- Sole for a small metal yoke that gathers the cords of a glove and slides over the back of the wrist.
- Datum: middle of the yoke's straight base edge, on its flat underside.
- The yoke is a triangle, 49.5 mm wide at the base and 44 mm to the apex, with R8 corners.
- Its window runs from 7 to 33 mm from the base, 31 mm wide, with R4.5 corners. All edges have 0.3 mm chamfers.
- Grooves open into the underside; the cords in them stay at least 1.2 mm above it.
- With the wrist bent 60°, a 100 N line presses the yoke on the wrist with up to 100 N.
- Under it lie, at rest, a neoprene wrist band below the 12 mm next to the apex, then bare skin as far as the glove's edge, and nylon knit ahead of that; sweat; 53 mm of travel at each grip, which ends wholly on the knit.
- 20 a year.

The sole has to be kind to skin, slide, and close the grooves so that they can't pinch. Pressed wool felt does this, and at 1.5 mm it adds little height over the wrist.

The outline follows the yoke but stays 0.3 mm inside it, all round and at the window. The felt therefore ends where the chamfer begins and has no unsupported edge to catch and peel.

The window is kept open, since felt across it would have nothing behind it. The cords run at least 1.2 mm clear of the underside, so a plain flat sheet will do, with no relief for them. It is cut from sheet, window first, while the blank still holds it steady.

The part in CadQuery (millimetres):

```python
"""Yoke skid."""

import cadquery as cq

YOKE_L, YOKE_W, YOKE_R = 44, 49.5, 8
WINDOW_X, WINDOW_W, WINDOW_R = (-33, -7), 31, 4.5
YOKE_EDGE = 0.3
SKID_T = 1.5  # a felt sole covers the grooves, and keeps the metal off the skin when the wrist is bent down


def rounded_triangle(apex, base, width, radius):
    return (
        cq.Workplane("XY")
        .polyline([(apex + radius, 0), (base - radius, radius - width / 2), (base - radius, width / 2 - radius)])
        .close()
        .offset2D(radius)
    )


def yoke(thickness, inset=0.0):
    outline = rounded_triangle(inset - YOKE_L, -inset, YOKE_W - 2 * inset, YOKE_R - inset)
    window = rounded_triangle(WINDOW_X[0] - inset, WINDOW_X[1] + inset, WINDOW_W + 2 * inset, WINDOW_R + inset)
    return outline.extrude(-thickness).cut(window.extrude(-thickness))


result = yoke(SKID_T, YOKE_EDGE)
```
